A robot's battery case is split down the middle, and this right half holds one lead block, 181 by 77 by 167 mm and 5.9 kg, against the split. Coordinates run forward from the bulkhead behind it and up from its tray. The left half has screw bosses at (238, 145), (238, 69), (18, 69), (159, 226), (220, 13) and (18, 13), with 8 mm spigots on the second and third. Its tab reaches behind this half's front wall for one more screw, 6 from the split at height 37. A 36 by 16 plug straddles the split at height 111, its flanges 3 apart, and is pushed home with 60 N. The bulkhead has a 14.8 guide hole 56 from the split, at height 25. The tray's lip hangs 21 up and reaches in to 89.5; a notch in it, 226 to 250 forward, stops the drawn-out pack by a catch. A latch lip 90 wide enters the front at height 13. A fuse holder, 18 across and 70 long, lies across the split at (17.5, 88). A lamp bracket is screwed to the handle's front, 9 from the split at height 217. Foam 9 thick is squeezed into the 6 above the block. A shelf lies 261 up. Charging gas needs 1.4 cm² in and out. One person carries the pack through snow; two a year.

Ribs, wells, vents and a handle in one closed shape would need a mould, so at two a year I print it in PA12. Walls are 3 mm. The rear wall is 7, because it takes the plug's push, and is sunk to 2.6 between the flanges so that the plug floats 0.4.

Ribs hold the block on its sides. Screws go down 10 mm wells into the left half's bosses, through 5.2 holes. One spigot has a round socket and the other a slot, so two prints of slightly different length still close.

A 14 mm peg enters the bulkhead before the plug meets, and a runner stays under the tray's lip while the pack slides. The latch finds a groove under the front chin, with a finger pocket behind the chin for pulling.

The handle ends at 255, 6 under the shelf. The opening under its bar is 50 high, from 183 to 233, because a gloved hand with 12 kg of lead on it needs about that; an opening of 30 would be 20 short. The top screw sits at 242.5, where its 14 mm boss grows into the bar's floor and leaves 2.5 mm open above, so that gas in the handle's front can reach the slots at its rear. The left half has to match: I ask its designer to raise the boss there from 226 to 242.5, the opening's top from 213 to 233 and the handle's from 238 to 255 before either half is printed. Seven slots above the pocket let in 2.1 cm² of air, and three at the handle's top let out 1.8.

The model, in CadQuery:

```python
"""Right battery shell. x = 0 lies 93 in front of the bulkhead, z = 0 is the tray, and y = 0 is the split, with this half toward -y."""

import cadquery as cq

CLEAR = {3: 3.4, 4: 4.5, 5: 5.5, 6: 6.6, 8: 9}  # clearance holes by thread
TUB_TOP = 157
SHEET_T = 2
TRAY_LIP_H = 21
TRAY_Z = TUB_TOP + SHEET_T
CASE_REAR, CASE_FRONT, CASE_Y, CASE_H, CASE_R, CASE_WALL = -88, 166, 88, 179, 16, 3
HANDLE_REAR, HANDLE_FRONT, HANDLE_Y, HANDLE_H, HANDLE_R = -85, 150, 30, 255, 13
GRIP_X, GRIP_Z, GRIP_R = (-28, 97), (183, 233), 10  # 50 high, for a gloved hand
CASE_SCREWS = [(145, 145), (145, 69), (-75, 69), (66, 242.5), (127, 13), (-75, 13)]  # the fourth is in the handle's bar; gas passes over its boss
CASE_BOSS_D = 14
CASE_WELL_D = 10
TAPPING_PILOT = 3.3
CASE_SPIGOTS = CASE_SCREWS[1:3]  # the front one in a round socket, the rear one in a slot
SPIGOT_SOCKET_D, SPIGOT_SOCKET_L, SPIGOT_SLOT, CASE_SCREW_HOLE = 8.4, 2, 10.4, 5.2
SEAM_SCREW = (-6, 37)
CHIN_X, CHIN_H = CASE_FRONT - 20, 22
FINGER_POCKET_Y, FINGER_POCKET_TOP = (16, 70), 40
VENT_W, INLET_Y, OUTLET_Y, OUTLET_H = 3, range(22, 65, 7), (4, 10, 16), 20  # both halves together 4.2 and 3.6 cm2; IEC 62485-2 asks 2.7 each
RUNNER_X = (-68, -38)
RUNNER_Y = 94.5
RUNNER_Z = (4, 17)
CATCH_L = 10
CATCH_Y = 93
CELL_L = 181
CELL_W = 77
CELL_X = -62
CELL_PLAY = 1
FUSE_AT, FUSE_D, FUSE_L = (-75.5, 88), 18, 70
PLUG_Z, PLUG_W, PLUG_H, PLUG_FLANGE = 111, 36, 16, 3
PLUG_WALL, PLUG_FLOAT = 7, 0.4  # the case's rear wall, and the play of its seat between the plug's flanges
GUIDE_D, GUIDE_Y, GUIDE_Z = 14, 56, 25
LATCH_W = 90
LATCH_H = 13
LATCH_DEPTH = 9
LAMP_PIVOT = (170, 376)
LAMP_SCREW_Y = 9


def block(x0, x1, y0, y1, z0, z1):
    """A box between its faces."""
    centre = ((x0 + x1) / 2, (y0 + y1) / 2, (z0 + z1) / 2)
    return cq.Workplane("XY", origin=centre).box(abs(x1 - x0), abs(y1 - y0), abs(z1 - z0))


def rods(d, points, length, y=0):
    """Round rods toward -y from each (x, z) point."""
    return cq.Workplane("XZ", origin=(0, y, 0)).pushPoints(points).circle(d / 2).extrude(length)


def rounded_box(x0, x1, y, z0, z1, radius):
    """A box, the same to both sides, with its top and upright edges rounded."""
    return block(x0, x1, -y, y, z0, z1).edges("|Z or >Z").fillet(radius)


def battery_body(inset=0):
    """The case with its handle, or the room inside it."""
    box = rounded_box(CASE_REAR + inset, CASE_FRONT - inset, CASE_Y - inset, inset, CASE_H - inset, CASE_R - inset)
    tower = rounded_box(HANDLE_REAR + inset, HANDLE_FRONT - inset, HANDLE_Y - inset, CASE_H - 2 * CASE_R, HANDLE_H - inset, HANDLE_R - inset)
    grip = (
        block(GRIP_X[0] - inset, GRIP_X[1] + inset, -HANDLE_Y, HANDLE_Y, GRIP_Z[0] - inset, GRIP_Z[1] + inset)
        .edges("|Y")
        .fillet(GRIP_R + inset)
    )
    body = tower.cut(grip)
    if not inset:
        around_grip = cq.selectors.BoxSelector(
            (GRIP_X[0] - 1, -HANDLE_Y - 1, GRIP_Z[0] - 1), (GRIP_X[1] + 1, HANDLE_Y + 1, GRIP_Z[1] + 1)
        )
        body = body.faces("<Y or >Y").edges(around_grip).fillet(3)
    body = body.union(box).cut(block(CHIN_X - inset, CASE_FRONT, -CASE_Y, CASE_Y, 0, CHIN_H + inset))
    for side in (-1, 1):  # finger pockets behind the chin, to draw the pack out by
        near, far = side * (FINGER_POCKET_Y[0] - inset), side * (FINGER_POCKET_Y[1] + inset)
        body = body.cut(block(CHIN_X + CASE_WALL - inset, CASE_FRONT - CASE_WALL + inset, near, far, CHIN_H, FINGER_POCKET_TOP + inset))
    if not inset:
        body = body.faces("<Z").edges().chamfer(1.5)
    return body


outside, inside, wall = battery_body(), battery_body(CASE_WALL), CASE_WALL
lamp_z, (fuse_x, fuse_z) = LAMP_PIVOT[1] - TRAY_Z, FUSE_AT
seat_y, seat_z = (size / 2 + PLUG_FLANGE + PLUG_FLOAT for size in (PLUG_W, PLUG_H))

fittings = rods(CASE_BOSS_D, CASE_SCREWS, CASE_Y)
fittings = fittings.union(block(CASE_REAR, CASE_REAR + PLUG_WALL, -CASE_Y, 0, 0, CASE_H))  # the rear wall bears the plug's push
for x in (CELL_X - wall - CELL_PLAY, CELL_X + CELL_L + CELL_PLAY):  # ribs round the blocks
    fittings = fittings.union(block(x, x + wall, -CASE_Y, -45, 0, CASE_H))
for x in (CELL_X + 30, CELL_X + CELL_L - 30):
    fittings = fittings.union(block(x, x + wall, -CASE_Y, -(CELL_W + CELL_PLAY), 0, CASE_H))
fittings = (
    fittings
    .union(block(CHIN_X - LATCH_DEPTH - wall, CHIN_X, -(LATCH_W / 2 + 4), 0, 0, LATCH_H + 6))  # behind the latch's groove
    .union(block(CASE_REAR, fuse_x + FUSE_D / 2 + wall, -(FUSE_L / 2 + wall), -(FUSE_L / 2 - 10), fuse_z - FUSE_D / 2 - wall, fuse_z + FUSE_D / 2 + wall))  # cup of the fuse holder
    .cut(rods(FUSE_D + 0.4, [FUSE_AT], FUSE_L / 2 + 0.2))
    .cut(block(fuse_x - 3.5, CELL_X, -(FUSE_L / 2 + wall), 0, fuse_z - 3.5, fuse_z + 3.5))  # lets its lead in
    .union(block(HANDLE_FRONT - 17, HANDLE_FRONT, -16, 0, lamp_z - 6, lamp_z + 6))  # for the lamp's screws
    .intersect(outside)
)

# The peg leads the plug in and holds the pack's rear down; its shoulder stops on the bulkhead
peg_section = [(0, -1), (GUIDE_D + 8, -1), (GUIDE_D + 8, 4), (GUIDE_D, 4), (GUIDE_D, 14), (GUIDE_D - 5, 17), (0, 17)]
guide_peg = (
    cq.Workplane("XY", origin=(CASE_REAR, -GUIDE_Y, GUIDE_Z))
    .polyline([(-length, d / 2) for d, length in peg_section])
    .close()
    .revolve(360, (0, 0, 0), (1, 0, 0))
)

shell = (
    outside.cut(inside)
    .cut(block(CASE_REAR - 1, CASE_FRONT + 1, 0, CASE_Y + 1, -1, HANDLE_H + 1))
    .union(fittings)
    .union(guide_peg)
    .union(block(*RUNNER_X, -RUNNER_Y, -CASE_Y, *RUNNER_Z))  # runner under the tray's lip
    .union(block(RUNNER_X[0], RUNNER_X[0] + CATCH_L, -CATCH_Y, -CASE_Y, RUNNER_Z[1], TRAY_LIP_H - 1))  # its catch
    .cut(block(CHIN_X - LATCH_DEPTH, CHIN_X, -LATCH_W / 2 - 1, LATCH_W / 2 + 1, LATCH_H - SHEET_T / 2, LATCH_H + SHEET_T / 2 + 1.5))
    .cut(block(CASE_REAR, CASE_REAR + wall, -PLUG_W / 2 - 0.2, PLUG_W / 2 + 0.2, PLUG_Z - PLUG_H / 2 - 0.2, PLUG_Z + PLUG_H / 2 + 0.2))
    .cut(block(CASE_REAR + wall - PLUG_FLOAT, CASE_REAR + PLUG_WALL, -seat_y, seat_y, PLUG_Z - seat_z, PLUG_Z + seat_z))  # seat of the plug's inner flange
    .cut(cq.Workplane("YZ", origin=(HANDLE_FRONT, -LAMP_SCREW_Y, lamp_z)).circle(TAPPING_PILOT / 2).extrude(-17))
)
for y in INLET_Y:  # air comes in over the finger pockets
    shell = shell.cut(block(CHIN_X + wall + 2, CASE_FRONT - wall - 2, -y - VENT_W / 2, -y + VENT_W / 2, FINGER_POCKET_TOP, FINGER_POCKET_TOP + wall))
for y in OUTLET_Y:  # and the blocks' gas leaves at the very top of the handle
    shell = shell.cut(block(HANDLE_REAR, HANDLE_REAR + HANDLE_R, -y - VENT_W / 2, -y + VENT_W / 2, HANDLE_H - wall - OUTLET_H, HANDLE_H - wall))
shell = (
    shell
    .cut(rods(CASE_WELL_D, CASE_SCREWS, CASE_Y, y=-5))
    .cut(rods(SPIGOT_SOCKET_D, CASE_SPIGOTS[:1], SPIGOT_SOCKET_L))
    .cut(cq.Workplane("XZ").center(*CASE_SPIGOTS[1]).slot2D(SPIGOT_SLOT, SPIGOT_SOCKET_D).extrude(SPIGOT_SOCKET_L))
    .cut(rods(CASE_SCREW_HOLE, CASE_SCREWS, 5))
    .cut(cq.Workplane("YZ", origin=(CASE_FRONT, *SEAM_SCREW)).circle(CLEAR[4] / 2).extrude(-wall))
)

result = shell
```
